This housing holds the stator of a servo motor and joins its two ends. Datum: shaft axis and front face; z rearward, x across, y up; mm.
- Sealed spigots: front 53 diameter, 6.7 deep; rear 54, 5 deep, at z = 87.5
- Steel stator, 54.08 diameter, z = 17.5 to 69; M3 x 4 key screw on top at z = 67.5
- M3 screws into both ends at (-27, 16.5) and its quarter turns
- Rear cover screws end 0.5 short of the rear face, at (27, 16.5) and quarter turns
- Cap on a flat at y = 30: M3 screws at x = ±9.3, z = 70.9; wire bush, 7.2, at x = 4, z = 78.2; M3 earth screw at x = -6.7, z = 79.2
- M5 mounting bolts, heads 8.5, at 45° on a 70 circle, inserted behind the front flange
- 2.4 N m; 47 W of heat; water jets
- Width up to 66
- 20,000 a year

Everything along the axis shares one section, so I extrude it in 6063, which carries the heat well, and saw it a little long. A lathe then turns the bore and faces both ends square to it, to 87.5 mm; a saw alone would not line up the bearings.

The section is 60 mm across four flats, each 39 mm wide. That leaves 1.5 mm of metal between each M3 end hole and the outer faces. The corners between the flats are hollow, with a 5 mm radius, and clear the M5 heads by 1 mm. The sides carry shallow grooves.

One bore serves both spigots and the stator: 53 mm in front, 54 mm behind. The step at z = 17.5 stops the stator. Its 0.08 mm of interference needs heat: 150 K opens the bore by 54 × 23e-6 × 150 = 0.19 mm.

The end threads are 10 mm deep. Small cones in the rear face give room if a cover screw runs long. The holes under the cap go through the wall; the wire hole is countersunk. The two cap screws stand outside the cap's gasket, so water jets reach their threads. They must go in with thread locker, which also seals them.

The model, in CadQuery:

```python
"""Housing, drawn from the brief's datum.

Places named _X, and the first figure of each _AT, are measured from the motor's mounting face, 8.5 mm ahead of the housing's front face.
"""

from math import hypot, radians, tan
import cadquery as cq

FRAME = 60
FLANGE_L = 8.5
HOUSING_L = 87.5
HOUSING_X = FLANGE_L
FLAT_W, HOLLOW_R, EDGE_R = 39, 5, 2  # four flats; the corners between them are hollow, to reach the mounting bolts
SCREW_OUT, SCREW_ACROSS = 27, 16.5  # the body screws stand round the axis like a pinwheel
M3 = 3
M3_TAP_DRILL = 2.5
LEAD_IN = 0.5
FRONT_BORE = 53
STATOR_D = 54
GROOVE_W, GROOVE_R = 1.5, 0.4
GROOVES = ((13.25, 1.2), (10.25, 1.2), (7.25, 0.3))  # height above and below the axis, depth
GROOVE_LIP_R = 0.2
END_THREAD, END_DRILL, TIP_ROOM = 10, 12.5, 1.8
LEAD_HOLE_D, LEAD_HOLE_AT, EARTH_AT = 7, (86.7, 4), (87.7, -6.7)  # under the power cap
POWER_CAP_X = 81.25
POWER_CAP_SCREWS = ((-1.85, -9.3), (-1.85, 9.3))
STACK_X = 26
LOCK_X = 76


def lean(height, angle):
    """How far a wall of that height leans at that angle."""
    return height * tan(radians(angle))


def turned(*points):
    """A profile through (radius, z) points, revolved about Z."""
    return cq.Workplane("XZ").polyline(points).close().revolve(360, (0, 0, 0), (0, 1, 0))


def pinwheel(hand):
    """Four screws round the axis: hand -1 for those into the housing's ends, 1 for those of the rear cover."""
    x, y = hand * SCREW_OUT, SCREW_ACROSS
    return [(x, y), (-y, x), (-x, -y), (y, -x)]


def tapped_hole(diameter, depth, drill, drill_depth):
    """A tapped blind hole that goes down from z = 0: thread, core hole and the drill's point."""
    return turned((0, 0), (diameter / 2, 0), (diameter / 2, -depth), (drill / 2, -depth), (drill / 2, -drill_depth),
                  (0, -drill_depth - lean(drill / 2, 31)))


def from_axis(edge):
    return hypot(edge.Center().x, edge.Center().y)


def is_lip(edge):
    center = edge.Center()
    return abs(abs(center.x) - FRAME / 2) < 1e-3 and abs(center.y) < FLAT_W / 2 - EDGE_R - 1


def housing_profile():
    """The extruded profile, with its grooves on both sides."""
    profile = (
        cq.Workplane("XY").rect(FRAME, FLAT_W).extrude(HOUSING_L)
        .union(cq.Workplane("XY").rect(FLAT_W, FRAME).extrude(HOUSING_L))
        .edges("|Z").filter(lambda e: from_axis(e) < FRAME / 2).fillet(HOLLOW_R)
        .edges("|Z").filter(lambda e: from_axis(e) > hypot(FRAME, FLAT_W) / 2 - 0.01).fillet(EDGE_R)
    )
    for height, depth in GROOVES:
        profile = profile.cut(
            cq.Workplane("XY").rarray(FRAME, 2 * height, 2, 2).rect(2 * depth, GROOVE_W).extrude(HOUSING_L)
            .edges("|Z").fillet(min(GROOVE_R, depth / 3))
        )
    return profile.edges("|Z").filter(is_lip).fillet(GROOVE_LIP_R * 0.9)


front, rear, shoulder = FRONT_BORE / 2, STATOR_D / 2, STACK_X - HOUSING_X

# one bore for both spigots and the stator, which stops on the shoulder
housing = housing_profile().cut(
    turned((0, 0), (front + LEAD_IN, 0), (front, 2 * LEAD_IN), (front, shoulder), (rear, shoulder), (rear, HOUSING_L - 2 * LEAD_IN),
           (rear + LEAD_IN, HOUSING_L), (0, HOUSING_L))
)

end_hole = tapped_hole(M3, END_THREAD, M3_TAP_DRILL, END_DRILL)
front_hole = end_hole.rotate((0, 0, 0), (1, 0, 0), 180)
for x, y in pinwheel(-1):
    housing = housing.cut(front_hole.translate((x, y, 0))).cut(end_hole.translate((x, y, HOUSING_L)))

# room for the tips of the cover screws
tip_room = turned((0, 0), (TIP_ROOM, 0), (0, -TIP_ROOM))
for x, y in pinwheel(1):
    housing = housing.cut(tip_room.translate((x, y, HOUSING_L)))

# the top face, with x from the mounting face and y across
housing_top = cq.Workplane(cq.Plane(origin=(0, FRAME / 2, -HOUSING_X), xDir=(0, 0, 1), normal=(0, 1, 0)))

# under the power cap: the way of the leads, the earth screw, the stator's lock screw and the cap's screws
housing = (
    housing.copyWorkplane(housing_top)
    .pushPoints([LEAD_HOLE_AT])
    .cskHole(LEAD_HOLE_D, LEAD_HOLE_D + 2 * LEAD_IN, 90, FRAME / 4)
    .copyWorkplane(housing_top)
    .pushPoints([EARTH_AT, (LOCK_X, 0)] + [(POWER_CAP_X + x, y) for x, y in POWER_CAP_SCREWS])
    .hole(M3, FRAME / 4)
)

result = housing
```
